Two jaws of a concrete crusher pivot between 10 mm steel cheeks that are 120 mm apart inside, on pins 175 mm above and below the middle, and in a full bite each pin drives each of the two cheeks outward with 207 kN and forward with 126 kN. The cheek alone is too thin there and needs reinforcing on its inner face: the pins' bosses are 84 mm outside, the jaws are 60 mm thick and run in the middle, a cross plate's front face lies 98 mm behind the pins, and concrete must be able to enter to 18 mm ahead of them. Each cheek gets one such piece, 80 a year, among dust and broken rebar.

The two pins try to tear the housing open like a C-clamp, so the metal belongs in the strip that joins them. Between the pins this strip runs from 98 mm behind to 18 mm ahead, 116 mm in all.

With a 20 mm doubler on the 10 mm cheek, 207 kN on this strip alone gives 59 MPa of pull and 123 MPa of bending at the front edge, about 180 MPa. The cheek alone would see three times that. The 20 mm also leaves 10 mm beside each jaw.

Round each pin the plate forms an ear of 62 mm radius, and a 50 mm radius leads from ear to throat, where the stress peaks. The rear edge stops at the cross plate.

S355 is plasma-cut. The 84.4 mm holes are then milled, so that the bosses fit closely for welding through doubler and cheek; three 8 mm holes, drilled because plasma cuts none so small in 20 mm plate, hold the plate meanwhile.

The part in FreeCAD (millimetres):

```python
"""Crusher doubler."""

import math
import FreeCAD as App
import Part
from FreeCAD import Vector

EDGE_BREAK = 0.2
WELD_GAP = 0.4  # a ring or tube is this much smaller than the cut hole that it is welded into
CRUSHER_T = 10
DOUBLER_T = 20
JAW_PIN = (0, 175)
EAR_R = 62
JAW_BOSS_D = 84
BRIDGE_X = -108
TOOLING_D = 8
DOUBLER_TOOLING = [(-26, -108), (-14, 0), (-26, 108)]


class Lobe:
    def __init__(self, x, y, r):
        self.x, self.y, self.r = x, y, r


def polar(r, degrees):
    return Vector(r * math.cos(math.radians(degrees)), r * math.sin(math.radians(degrees)), 0)


def bearing(a, b):
    """The direction from a to b in degrees."""
    way = b - a
    return math.degrees(math.atan2(way.y, way.x))


def outline(*corners):
    """A face, drawn counterclockwise: (x, y) is a corner, (x, y, r) a rounded one, and a Lobe an arc about its centre (r < 0: hollow)."""
    spots = [Vector(c.x, c.y, 0) if isinstance(c, Lobe) else Vector(c[0], c[1], 0) for c in corners]
    radii = [c.r if isinstance(c, Lobe) else 0 for c in corners]
    ways = [bearing(a, b) + math.degrees(math.asin((p - q) / (b - a).Length))
            for a, b, p, q in zip(spots, spots[1:] + spots[:1], radii, radii[1:] + radii[:1])]
    turns = []
    for corner, spot, r, before, after in zip(corners, spots, radii, ways[-1:] + ways, ways):
        turn = (after - before + 180) % 360 - 180
        if r:
            turn = (after - before) % 360 if r > 0 else -((before - after) % 360)
        elif len(corner) == 3:
            r = math.copysign(corner[2], turn)
            spot = spot + polar(r / math.cos(math.radians(turn / 2)), before + turn / 2 + 90)
        turns.append([spot + polar(r, before + turn * k / 2 - 90) for k in range(3)])
    edges = []
    for here, ahead in zip(turns, turns[1:] + turns[:1]):
        if (here[0] - here[2]).Length > 1e-6:
            edges.append(Part.Arc(*here).toShape())
        edges.append(Part.LineSegment(here[2], ahead[0]).toShape())
    return Part.Face(Part.Wire(edges))


def break_rim(part, size):
    """Breaks the edges along both faces of the plate."""
    return part.makeChamfer(size, [e for e in part.Edges if e.BoundBox.ZLength < 1])


def holes(d, *spots):
    """Cutters for holes through the plate."""
    return [Part.makeCylinder(d / 2, DOUBLER_T + 2, Vector(x, y, -1)) for x, y in spots]


def crusher_outline(*rear):
    """Ears and throat, closed by the given corners of the upper half."""
    upper = [(18, 88, 50), Lobe(*JAW_PIN, EAR_R), *rear]
    return outline(*upper, *[Lobe(c.x, -c.y, c.r) if isinstance(c, Lobe) else (c[0], -c[1], *c[2:]) for c in reversed(upper)])


profile = crusher_outline((-58, JAW_PIN[1] + EAR_R, 48), (-66, 170, 30), (BRIDGE_X + CRUSHER_T, 140, 20))
part = break_rim(profile.extrude(Vector(0, 0, DOUBLER_T)), EDGE_BREAK)
part = part.cut(holes(JAW_BOSS_D + WELD_GAP, *[(JAW_PIN[0], side * JAW_PIN[1]) for side in (1, -1)]))
part = part.cut(holes(TOOLING_D, *DOUBLER_TOOLING))

result = part
Part.show(result)
```
